When the column is fully raised, something must stop the lower screw from winding out of its nut. That is this part's whole job.

Datum: the screw's foot. The foot is 25.94 mm in diameter and 10 mm long; above it the 30 mm thread begins. A 4 mm spring pin, 32 mm long, crosses the foot 5 mm up and also holds your part. The pin's ends must not stick out.

The nut comes down to meet the part at 10 mm. Its lower face is a flat ring from 30.7 to 35 mm in diameter, in bronze. The part turns in a fixed tube with a 39 mm bore and must not rub.

Someone cranking hard against the stop presses the two together with about 800 N. It runs greased and indoors. 3,000 a year.

The nut's face and the fixed tube leave a narrow choice of diameter. To touch the nut at all the collar must exceed 30.7 mm, and to hide the pin it must exceed 32 mm. I take 34 mm, which sinks the pin 1 mm at each end and leaves 2.5 mm to the tube all round.

With 0.5 mm edge breaks, the contact ring runs from 30.7 to 33 mm. That is 115 mm², so 800 N presses with 7 MPa, which bronze takes easily.

A plain ring of this size is turned from bar and parted off. Free-cutting steel suits it, as the stress is low and grease protects it. The bore is 26 mm, a close slide over the foot, and the length is the foot's full 10 mm. One 4 mm hole goes across at mid-length for the pin. The nut pushes the collar off the foot, so the pin takes the 800 N, in two shear planes.

The model, in CadQuery:

```python
"""Stop collar."""

import cadquery as cq

LEAD_IN = 0.5
PIN_D = 4  # ISO 8752 spring pins
HOLLOW_FOOT = 26
STOP_D = 34
STOP_L = 10


def ring(bore, outside, length, edge=LEAD_IN):
    """A plain ring, its edges broken."""
    return (
        cq.Workplane("XY")
        .circle(outside / 2)
        .circle(bore / 2)
        .extrude(length)
        .edges("%CIRCLE")
        .chamfer(edge)
    )


pin_hole = (
    cq.Workplane("XZ", origin=(0, 0, STOP_L / 2))
    .circle(PIN_D / 2)
    .extrude(STOP_D, both=True)
)
collar = ring(HOLLOW_FOOT, STOP_D, STOP_L).cut(pin_hole)

result = collar
```
